- The rotor core of an eight-pole servo motor is stacked from this sheet: two rows, each 13 mm long. That makes 156,000 a year.
- Shaft: 20.01 mm across, with one straight slot 3.1 mm wide and 1.5 mm deep along both rows.
- Magnets: eight arcs in each row, bonded on. Inner radius 15.03 mm, 41° long, evenly spaced. They need locating round the circumference while the adhesive sets.
- The rear row's magnets must stand 7.5° round from the front row's, to cancel cogging.
- Peak torque 3.8 N m, speed up to 6,000 rpm.
- The sheets are bonded to each other and to the shaft.

Both rows share one straight slot in the shaft, yet their magnets stand 7.5° apart. Two different sheets would need two dies. Instead the key tab lies 3.75° off the middle of a pole. Turned over, the same sheet puts its poles 3.75° to the other side, and the two rows differ by the full 7.5°.

The sheet is stamped from 0.5 mm M400-50A, 26 to a row. It is 30 mm across, with about 5 mm of iron between bore and magnets to carry the flux from pole to pole.

Eight ribs, 0.9 mm wide and 0.7 mm high, stand between the magnets with about 0.07 mm to spare on each side, so they space the arcs without a fixture.

The bore is 20.06 mm, 0.05 mm loose for the adhesive. The tab is 3 mm wide and 1.3 mm deep and clears the slot's floor by 0.2 mm.

CAD program (build123d, mm):

```python
"""Rotor lamination."""

from build123d import *

FRONT_BEARING = (20, 47, 14)
JOURNAL_TIGHT = 0.01
LAMINATION_T = 0.5
POLES = 8
STAGGER = 7.5
CORE_D, CORE_PLAY, RIB_W, RIB_H = 30, 0.05, 0.9, 0.7
TAB_W, TAB_DEPTH = 3, 1.5
JOURNAL_R = (FRONT_BEARING[0] + JOURNAL_TIGHT) / 2


def core_outline():
    """The tab lies half the stagger off a pole, so a stack that is turned over is offset by the whole stagger."""
    with BuildSketch() as core:
        Circle(CORE_D / 2)
        with PolarLocations(CORE_D / 2, POLES, (STAGGER + 360 / POLES) / 2):
            Rectangle(2 * RIB_H, RIB_W)
        Circle(JOURNAL_R + CORE_PLAY / 2, mode=Mode.SUBTRACT)
        with Locations((0, JOURNAL_R)):
            Rectangle(TAB_W, 2 * TAB_DEPTH - 0.4)
    return core.sketch


with BuildPart() as lamination:
    extrude(core_outline(), LAMINATION_T)

result = lamination.part
```
